The head of a bin filler hangs from one wide fabric belt. We need the crosspiece at its foot that the belt holds on to.

The head's two side plates are 5 mm steel, with their inner faces 300 mm apart; the crosspiece joins them for good. The belt is 250 wide and 2 thick. It comes down in front of the crosspiece, goes round beneath it and up behind. There a 6 mm plate clamps it with six M6 screws, on one level line at a pitch of 40, centred. The screws come from behind, and no one can reach a nut in front.

The belt pulls upward with 1.96 kN, 3 kN at peak, for years, and mustn't be cut or creased. Apples pass close by. Thirty a year.

The half turn under the bar does much of the holding. With a friction of 0.25 the 3 kN drops to about 1.4 before it reaches the clamp. But the belt must go round something smooth, so I use a flat bar with fully rounded edges, 50 x 16 in S235. The cloth then bends round a radius of 8, and the edges need no machining.

Standing on edge, the bar is deep in the direction of the pull. The belt loads the middle 250 of its 300 mm, so 3 kN gives about 131 N m even if the welds hold the ends no stiffer than hinges, and on 5.5 cm³ that is 24 MPa.

The six holes are tapped M6 right through the 16 mm, so no nuts are needed. They lie at half height, where bending puts hardly any stress, and from -100 to 100 across. The bar is sawn to 300, drilled in a jig and welded between the side plates.

The part in build123d (millimetres):

```python
"""Curtain bar. x runs from its left end, so its middle is at x = 150; y points to the rear, where the screws enter, and z up, both from the middle of the section."""

import math
from collections import namedtuple
from build123d import *

X, Y, Z = Vector(1, 0, 0), Vector(0, 1, 0), Vector(0, 0, 1)
ON_END = (Align.CENTER, Align.CENTER, Align.MIN)
CUT = Mode.SUBTRACT
SIDES = (-1, 1)  # left, right
CLEAR = {4: 4.5, 5: 5.5, 6: 6.6, 8: 9, 10: 11, 12: 13.5, 14: 15.5, 16: 18}  # ISO 273 clearance holes
NUT_HOLE = {5: 7, 6: 8, 10: 12.5, 14: 16.8}  # for the centring collars of DIN 929 weld nuts


def sin(degrees):
    return math.sin(math.radians(degrees))


def cos(degrees):
    return math.cos(math.radians(degrees))


PIVOT_Y = 2930
LEFT_STATION = -21.5
BEAM, WALL = 50, 3  # square tube
BASE_Z = 110  # the beams' middle
BASE_TOP, BASE_UNDER = BASE_Z + BEAM / 2, BASE_Z - BEAM / 2
FRONT_BEAM_Y, FRONT_BEAM_X = 1045, 1294
TONGUE_Y, REAR_BEAM_X, PIVOT_SPAN = -20, 330, 200
SPLAY = 29  # the side beams to the middle line
FEET = [(0, 20), *[(s * 1130, FRONT_BEAM_Y) for s in SIDES], *[(s * 270, PIVOT_Y + PIVOT_SPAN / 2) for s in SIDES], (0, 1180)]
PLATE_T = 8
TRACK_R = 1800
TRACK_T = 15
TRACK_TOP = 657.5
POST_ANGLES = (-19, 0, 19)
CAP_T = 10
END_POST_TOP, BUFFER_Z = 700, 680
NOSE_Z = (70, 185)
NOSE_BOLTS = (110, 350)
CABINET_Z = 170
UPRIGHT_TOP = 690
CABINET_BOLTS = (80, 480)
TUBE = 40
FRAME_X = 235  # middle of rails, posts and front struts
FRAME_IN = FRAME_X - TUBE / 2
PIVOT_TUBE = 80
PIVOT_Z = (210, 315)
BOOM_FROM, BOOM_TO, BOOM_W, BOOM_H, BOOM_WALL = Vector(0, -PIVOT_TUBE / 2, 262), Vector(0, -1615, 1185), 50, 80, 6
REAR_TIE, TIE_END_T, STRUT_HEAD_Y = (60, 120, 5), 5, -1651
RAIL_FROM, RAIL_TO = (-1510, 1160), (-2100, 1313)
POST_Y, POST_D, POST_Z = -2130, 60, (1285, 1846)
CROSSBAR_Y, CROSSBAR_Z, CROSSBAR_X = -1780, 817, 449
STRUT_TOP_Y = -2065
LEG = 25
LEG_X = 167.5
LEG_ON_BOOM = 250
WHEEL_ANGLE = 12
WHEEL_D = 125
WHEEL_Z = TRACK_TOP + WHEEL_D / 2
FORK = (140, 80)
FORK_WALL = 6
FORK_UNDER = 664
BUFFER_H = 20
FORK_TOP = CROSSBAR_Z - TUBE / 2 - PLATE_T
BRACKET_Z = 1582.5
BRACKET_BOLTS = (-155, 0, 155)
BOOM_CLIPS = [(820, 4), (1330, 4)]
WINCH_D = 51
WINCH_WALL = 4
WINCH_L = 270
WINCH_GEAR_X = -305
WINCH_Z = 1028
BELT_W = 250
CLAMP_BAR, CLAMP_L, CLAMP_SCREWS = (4, 20), 240, [50 * k for k in range(-2, 3)]  # screws its other end to the winch tube, under two dead turns
CURTAIN_SLOPE = 21
WINCH_GUARD_R = 48
HANGER = (20, 35)
HANGER_TAPS = (-10, 10)
GUARD_PIN_D, GUARD_PIN_L, GUARD_PIN_OUT, GUARD_PIN_X = 3, 12, 3, 6  # one in each hanger locates the guard, by a hole and a slot
FEED_SLOPE = 18
TAIL = (225, 843)
FEED_DRUM_D = 88.9
FEED_DRUM_WALL = 3.2
LAGGING_T = 3.2  # rubber on the tail drum, which drives
SIDE_H = 150
LEG_PLATE_T = 6
COLUMN_X = 155
COLUMN_T = 5
COLUMN_IN = COLUMN_X - COLUMN_T
TIE = 16
TIE_SCREWS = (-90, 90)
CAP_STRUT_W = 36
CAP_STRUT_SCREWS = (-10, 10)
FINGER_DRUM_D = 120
FINGER_DRUM_WALL = 2
FINGER_DRUM_L = BELT_W + 3
TAKE_UP_W = 160
TAKE_UP_RIB = (6, 12)
JACK_BOLTS = (-17, 17)
JACK_BLOCK = (16, 50, 20)
STOP_BLOCK = (35, 20, 27)
STOP_SCREWS = (-10, 10)
STOP_BUFFER_X = 17
STOP_PAD = (20, 20, 30)
CROSS_TUBE_D = 38
BAR_T = 16
BAR_Z = (-6, 44)
CURTAIN_BOLTS = [(40 * k - 100, 19) for k in range(6)]
CASE_DEEP = 32
SHEET_R = (110, 340)
ROD_D = 12
SHEET_HUB_D = 90
ROD_DEEP = 22
DESK_LUG_L = 30
Unit = namedtuple("Unit", "bore length width bolts hole flange hub seat middle short ring rim bolt grub")  # insert bearing units
UCFL204 = Unit(20, 113, 60, 90, 12, 12, 25.5, 47, 15, 12.7, 31, 28.2, 10, 6)
UCP205 = Unit(25, 140, 38, 105, 13, 15, 36.5, 52, 0, 14.3, 34.1, 33.7, 10, 6)
WormBox = namedtuple("WormBox", "centres half top side face sleeve flange bore key circle screw worm")  # NMRV pattern
BOX_50 = WormBox(50, 60, 84, 42.5, 43.5, 46, 80, 25, 8, 85, 8, 24)
LIFT_ARM = 85
SPACERS = {"Torque spacer": 56, "Tail spacer": 86}  # between a torque arm and its plate
LIFT_BOSS = (20, 28)  # welded through the left rear strut


def spot(frame, point):
    return (frame * Pos(*point)).position


def along(frame, way):
    return spot(frame, way) - frame.position


def seat(point, z, x=None):
    """A place at a point, with its z and x axes as given."""
    return Plane(tuple(point), x_dir=x, z_dir=z).location


PIVOT = Pos(0, PIVOT_Y, 0)
FEED_ON_SWING = Pos(0, *TAIL) * Rot(-FEED_SLOPE, 0, 0)


def on_track(angle):
    """The track's middle at an angle about the kingpin, with y toward the kingpin."""
    return Rot(0, 0, angle) * Pos(0, -TRACK_R, 0)


STOP_X = FORK[0] / 2 + BUFFER_H
END_ANGLE = WHEEL_ANGLE - LEFT_STATION
END_POST = spot(PIVOT * on_track(END_ANGLE), (STOP_X + BEAM / 2, 0, 0))
SPLAY_WAY = Vector(-sin(SPLAY), cos(SPLAY), 0)
KNEE = END_POST - SPLAY_WAY * 45 + Z * BASE_Z  # where tie and side beam meet
BOOM_WAY = (BOOM_TO - BOOM_FROM).normalized()
BOOM_UP = BOOM_WAY.cross(X)
RAIL_WAY = Vector(0, RAIL_TO[0] - RAIL_FROM[0], RAIL_TO[1] - RAIL_FROM[1]).normalized()
RAIL_UP = RAIL_WAY.cross(X)


def on_boom(distance, up=0, x=0):
    return BOOM_FROM + BOOM_WAY * distance + BOOM_UP * up + X * x


def rail_z(y, above=0):
    """Height of the side rail's middle line at y, or of a line that far above it."""
    return RAIL_FROM[1] + (y - RAIL_FROM[0]) * RAIL_WAY.Z / RAIL_WAY.Y + above / RAIL_UP.Z


STRUT_X, REAR_TIE_X, REAR_TIE_Y = FRAME_IN - TUBE / 2, FRAME_IN - TIE_END_T, BOOM_TO.Y - REAR_TIE[0] / 2
STRUT_FOOT, STRUT_HEAD = Vector(0, CROSSBAR_Y, CROSSBAR_Z + TUBE / 2), Vector(0, STRUT_HEAD_Y, BOOM_TO.Z - REAR_TIE[1] / 2)
STRUT_WAY = (STRUT_HEAD - STRUT_FOOT).normalized()
STRUT_BACK = STRUT_WAY.cross(X)
WINCH_STANDOFF = TUBE / 2 + UCP205.hub
WINCH_ON_STRUT = STRUT_FOOT + STRUT_WAY * round((WINCH_Z - STRUT_BACK.Z * WINCH_STANDOFF - STRUT_FOOT.Z) / STRUT_WAY.Z)
WINCH = WINCH_ON_STRUT + STRUT_BACK * WINCH_STANDOFF
LIFT_EYE = WINCH_ON_STRUT - STRUT_WAY * LIFT_ARM
WINCH_GUARD = Pos(WINCH) * Rot(-CURTAIN_SLOPE, 0, 0)
HANGER_HEAD = Vector(0, REAR_TIE_Y, STRUT_HEAD.Z)
HANGER_Y = spot(WINCH_GUARD.inverse(), HANGER_HEAD).Y
LEG_FOOT = on_boom(LEG_ON_BOOM, BOOM_H / 2 + TUBE)
FEED_UP = along(FEED_ON_SWING, Z)
LEG_HEAD = LEG_FOOT + BOOM_UP * ((spot(FEED_ON_SWING, (0, 0, -SIDE_H / 2 - LEG_PLATE_T)) - LEG_FOOT).dot(FEED_UP) / BOOM_UP.dot(FEED_UP))
ROD_L = SHEET_R[1] - SHEET_HUB_D / 2 + ROD_DEEP


def boss(d, points, way, length, mode=Mode.ADD):
    with Locations(*[seat(point, way) for point in points]):
        Cylinder(d / 2, length, align=ON_END, mode=mode)


def holes(d, points, way, depth):
    boss(d, points, way, depth, CUT)


def both(half):
    return -half, half


def at_x(x):
    return Plane.YZ.offset(x)


Section = namedtuple("Section", "w h wall round_edged", defaults=[False])  # h = 0: round; wall = 0: solid
Member = namedtuple("Member", "section length cuts holes place")


def member(section, start, end, up=Z, cuts=(None, None), drilled=()):
    """A sawn length between two points. cuts: the normal of each end that isn't square; drilled: (diameter, mouth, direction, depth). Its own x runs along it from the start."""
    start, end = Vector(start), Vector(end)
    way = (end - start).normalized()
    place = seat(start, up - way * up.dot(way), way)
    own = place.inverse()
    return Member(Section(*section), (end - start).length, [along(own, normal or way) for normal in cuts], [(d, spot(own, mouth), along(own, into), depth) for d, mouth, into, depth in drilled], place)


def cut_length(section, length, *drilled):
    return member(section, (0, 0, 0), (length, 0, 0), drilled=drilled)


def tube_corner(section):
    return 2 * section.wall


def stud_hole(x, y):
    return CLEAR[16], (x, y, BASE_UNDER), Z, WALL + 1


def end_taps(size, length, depth, y=0):
    return (size, (0, y, 0), X, depth), (size, (length, y, 0), -X, depth)


def side_beam_at(y):
    return KNEE + SPLAY_WAY * ((y - KNEE.Y) / SPLAY_WAY.Y)


SQUARE_50, SQUARE_40 = (BEAM, BEAM, WALL), (TUBE, TUBE, WALL)
BEHIND_FRONT_BEAM, TRACK_BEAM_Y = FRONT_BEAM_Y + BEAM / 2, PIVOT_Y - TRACK_R * cos(POST_ANGLES[-1])
PIVOT_BEAM_Y, REAR_BEAM_Y = PIVOT_Y - PIVOT_SPAN / 2, PIVOT_Y + PIVOT_SPAN / 2
PIVOT_BEAM_X = side_beam_at(PIVOT_BEAM_Y).X - BEAM / 2 / cos(SPLAY)
TRACK_UNDER = TRACK_TOP - TRACK_T
FORK_BOLTS = both(UCFL204.bolts / 2)
GUIDE_BOLT_Y = POST_Y + 5
SLEEVE = {8: 14, 10: 16}  # welded into a tube, round a bolt of that size
SLEEVE_HOLE = {size: d + 0.2 for size, d in SLEEVE.items()}
WINCH_BOLT_HOLES = [(SLEEVE_HOLE[10], WINCH_ON_STRUT + STRUT_WAY * a + STRUT_BACK * (TUBE / 2), -STRUT_BACK, TUBE) for a in both(UCP205.bolts / 2)]
MEMBERS = {
    "Front beam": member(SQUARE_50, (-FRONT_BEAM_X, FRONT_BEAM_Y, BASE_Z), (FRONT_BEAM_X, FRONT_BEAM_Y, BASE_Z), drilled=[stud_hole(*foot) for foot in FEET[1:3]]),
    "Tongue": member(SQUARE_50, (0, TONGUE_Y, BASE_Z), (0, FRONT_BEAM_Y - BEAM / 2, BASE_Z), drilled=[stud_hole(*FEET[0]), *[(SLEEVE_HOLE[8], (0, y, BASE_TOP), -Z, BEAM) for y in NOSE_BOLTS]]),
    "Spine": member(SQUARE_50, (0, BEHIND_FRONT_BEAM, BASE_Z), (0, PIVOT_BEAM_Y - BEAM / 2, BASE_Z), drilled=[stud_hole(*FEET[5])]),
    "Tie": member(SQUARE_50, (KNEE.X, BEHIND_FRONT_BEAM, BASE_Z), KNEE, cuts=(None, Y + SPLAY_WAY)),
    "Side beam": member(SQUARE_50, KNEE, side_beam_at(REAR_BEAM_Y - BEAM / 2), cuts=(Y + SPLAY_WAY, Y)),
    "Track beam": member(SQUARE_50, (BEAM / 2, TRACK_BEAM_Y, BASE_Z), (KNEE.X - BEAM / 2, TRACK_BEAM_Y, BASE_Z)),
    "Pivot beam": member(SQUARE_50, (-PIVOT_BEAM_X, PIVOT_BEAM_Y, BASE_Z), (PIVOT_BEAM_X, PIVOT_BEAM_Y, BASE_Z), cuts=[Vector(s * cos(SPLAY), sin(SPLAY), 0) for s in SIDES]),
    "Rear beam": member(SQUARE_50, (-REAR_BEAM_X, REAR_BEAM_Y, BASE_Z), (REAR_BEAM_X, REAR_BEAM_Y, BASE_Z), drilled=[stud_hole(*foot) for foot in FEET[3:5]]),
    "Track post": member(SQUARE_50, (0, 0, BASE_TOP), (0, 0, TRACK_UNDER - CAP_T), up=Y),
    "End post": member(SQUARE_50, (0, 0, BASE_TOP), (0, 0, END_POST_TOP), up=Y),
    "Upright": member(SQUARE_50, (0, 0, BASE_TOP), (0, 0, UPRIGHT_TOP), up=Y, drilled=[(SLEEVE_HOLE[8], (0, BEAM / 2, CABINET_Z + z), -Y, BEAM) for z in CABINET_BOLTS]),
    "Nose spacer": cut_length((20, 0, 5), NOSE_Z[1] - BASE_TOP),
    "Pivot tube": member((PIVOT_TUBE, PIVOT_TUBE, 4), (0, 0, PIVOT_Z[0]), (0, 0, PIVOT_Z[1]), up=Y),
    "Boom": member((BOOM_W, BOOM_H, BOOM_WALL), BOOM_FROM, BOOM_TO, cuts=(Y, Y), drilled=[(5, on_boom(*screw, BOOM_W / 2), -X, BOOM_WALL + 1) for screw in BOOM_CLIPS]),
    "Rear tie": member(REAR_TIE, (-REAR_TIE_X, REAR_TIE_Y, BOOM_TO.Z), (REAR_TIE_X, REAR_TIE_Y, BOOM_TO.Z)),
    "Side rail": member(SQUARE_40, (0, *RAIL_FROM), (0, *RAIL_TO), cuts=(None, Y)),
    "Guide post": member((TUBE, POST_D, WALL), (0, POST_Y, POST_Z[0]), (0, POST_Y, POST_Z[1]), up=Y, drilled=[(SLEEVE_HOLE[8], (TUBE / 2, GUIDE_BOLT_Y, BRACKET_Z + z), -X, TUBE) for z in BRACKET_BOLTS]),
    "Cross tie": cut_length(SQUARE_40, 2 * FRAME_IN),
    "Crossbar": member((BEAM, TUBE, WALL), (-CROSSBAR_X, CROSSBAR_Y, CROSSBAR_Z), (CROSSBAR_X, CROSSBAR_Y, CROSSBAR_Z), cuts=[Vector(s, 0, 1) for s in SIDES]),
    "Front strut": member(SQUARE_40, STRUT_FOOT, (0, STRUT_TOP_Y, rail_z(STRUT_TOP_Y, -TUBE / 2)), cuts=(Z, RAIL_UP)),
    "Rear strut": member(SQUARE_40, STRUT_FOOT, STRUT_HEAD, cuts=(Z, Z), drilled=WINCH_BOLT_HOLES),
    "Torque strut": member(SQUARE_40, STRUT_FOOT, STRUT_HEAD, cuts=(Z, Z), drilled=[(LIFT_BOSS[0] + 0.2, LIFT_EYE + X * (TUBE / 2), -X, TUBE), *WINCH_BOLT_HOLES]),
    "Leg bar": cut_length(SQUARE_40, 2 * LEG_X + LEG),
    "Leg": member((LEG, LEG, 2), LEG_FOOT, LEG_HEAD, cuts=(None, FEED_UP)),
    "Rung": cut_length((15, 15, 1.5), 2 * LEG_X - LEG),

    "Wheel fork": member((*FORK, FORK_WALL), (0, 0, FORK_UNDER), (0, 0, FORK_TOP), up=Y, drilled=[
        (24, (0, FORK[1] / 2, WHEEL_Z), -Y, FORK[1]), (6, (FORK[0] / 2, 0, BUFFER_Z), -X, FORK_WALL + 1),
        *[(NUT_HOLE[10], (x, s * FORK[1] / 2, WHEEL_Z), -Y * s, FORK_WALL + 1) for x in FORK_BOLTS for s in SIDES]]),
    "Beam sleeve": cut_length((SLEEVE[8], 0, 2.5), BEAM),
    "Post sleeve": cut_length((SLEEVE[8], 0, 2.5), TUBE),
    "Strut sleeve": cut_length((SLEEVE[10], 0, 2.5), TUBE),
    **{name: cut_length((18, 0, 4.5), length) for name, length in SPACERS.items()},
    "Winch sleeve": cut_length((32, 0, 3.3), -WINCH_GEAR_X - BOX_50.sleeve - STRUT_X - UCP205.ring + UCP205.short),
    "Winch tube": cut_length((WINCH_D, 0, WINCH_WALL), WINCH_L, *[(5, (WINCH_L / 2 + x, 0, WINCH_D / 2), -Z, WINCH_WALL + 1) for x in CLAMP_SCREWS]),
    "Clamp bar": cut_length((*CLAMP_BAR, 0, True), CLAMP_L),
    "Guard hanger": member((*HANGER, 0), spot(WINCH_GUARD, (0, HANGER_Y, WINCH_GUARD_R)), HANGER_HEAD, cuts=(None, Z), drilled=[
        (GUARD_PIN_D, spot(WINCH_GUARD, (GUARD_PIN_X, HANGER_Y, WINCH_GUARD_R)), along(WINCH_GUARD, Z), GUARD_PIN_L - GUARD_PIN_OUT),
        *[(6, spot(WINCH_GUARD, (0, HANGER_Y + y, WINCH_GUARD_R)), along(WINCH_GUARD, Z), 20) for y in HANGER_TAPS]]),
    "Feed drum tube": cut_length((FEED_DRUM_D, 0, FEED_DRUM_WALL), BELT_W),
    "Tail drum tube": cut_length((FEED_DRUM_D - 2 * LAGGING_T, 0, FEED_DRUM_WALL), BELT_W),
    "Finger drum tube": cut_length((FINGER_DRUM_D, 0, FINGER_DRUM_WALL), FINGER_DRUM_L),
    "Cross tube": cut_length((CROSS_TUBE_D, 0, 2), 2 * COLUMN_X - 0.6),
    "Curtain bar": cut_length((BAR_T, BAR_Z[1] - BAR_Z[0], 0, True), 2 * COLUMN_IN, *[(6, (COLUMN_IN + x, BAR_T / 2, z - sum(BAR_Z) / 2), -Y, BAR_T) for x, z in CURTAIN_BOLTS]),
    "Cap tie": cut_length((TIE, TIE, 0), 2 * COLUMN_IN, *end_taps(6, 2 * COLUMN_IN, 20), *[(6, (COLUMN_IN + x, 0, TIE / 2), -Z, TIE) for x in TIE_SCREWS]),
    "Cap strut": cut_length((CAP_STRUT_W, TIE, 0), 2 * COLUMN_IN, *[tap for y in CAP_STRUT_SCREWS for tap in end_taps(6, 2 * COLUMN_IN, 20, y)]),
    "Desk lug": cut_length((TIE, TIE, 0), DESK_LUG_L, (5, (0, 0, 0), X, DESK_LUG_L)),
    "Jack block": member((JACK_BLOCK[0], JACK_BLOCK[2], 0), (0, -JACK_BLOCK[1] / 2, 0), (0, JACK_BLOCK[1] / 2, 0), drilled=[(8, (0, 0, JACK_BLOCK[2] / 2), -Z, JACK_BLOCK[2]), *[(CLEAR[6], (JACK_BLOCK[0] / 2, y, 0), -X, JACK_BLOCK[0]) for y in JACK_BOLTS]]),
    "Take-up rib": cut_length((*TAKE_UP_RIB, 0), TAKE_UP_W - 10),
    "Lift stop": cut_length((*STOP_BLOCK[:2], 0), STOP_BLOCK[2], (6, (STOP_BUFFER_X, 0, STOP_BLOCK[1] / 2), -Z, STOP_BLOCK[1]), *[(CLEAR[8], (0, y, 0), X, STOP_BLOCK[2]) for y in STOP_SCREWS]),
    "Stop pad": cut_length((*STOP_PAD[:2], 0), STOP_PAD[2]),
    "Case spacer": cut_length((12, 0, 2.5), CASE_DEEP),
    "Sheet rod": cut_length((ROD_D, 0, 0), ROD_L, end_taps(6, ROD_L, 18)[1])}
name = "Curtain bar"

section, length, cuts, drilled, _ = MEMBERS[name]
over = 2 * max(section.w, section.h)
with BuildPart() as part:
    with BuildSketch(at_x(-over)):
        if not section.h:
            Circle(section.w / 2)
            if section.wall:
                Circle(section.w / 2 - section.wall, mode=CUT)
        elif section.wall:
            RectangleRounded(section.w, section.h, tube_corner(section))
            RectangleRounded(section.w - 2 * section.wall, section.h - 2 * section.wall, section.wall, mode=CUT)
        elif section.round_edged:
            SlotOverall(section.h, section.w, rotation=90)
        else:
            Rectangle(section.w, section.h)
    extrude(amount=length + 2 * over)
    for x, normal, way in zip((0, length), cuts, (1, -1)):
        split(bisect_by=Plane((x, 0, 0), z_dir=normal * math.copysign(1, way * normal.X)))
    for d, mouth, into, depth in drilled:
        holes(d, [mouth], into, depth)

result = part.part
```
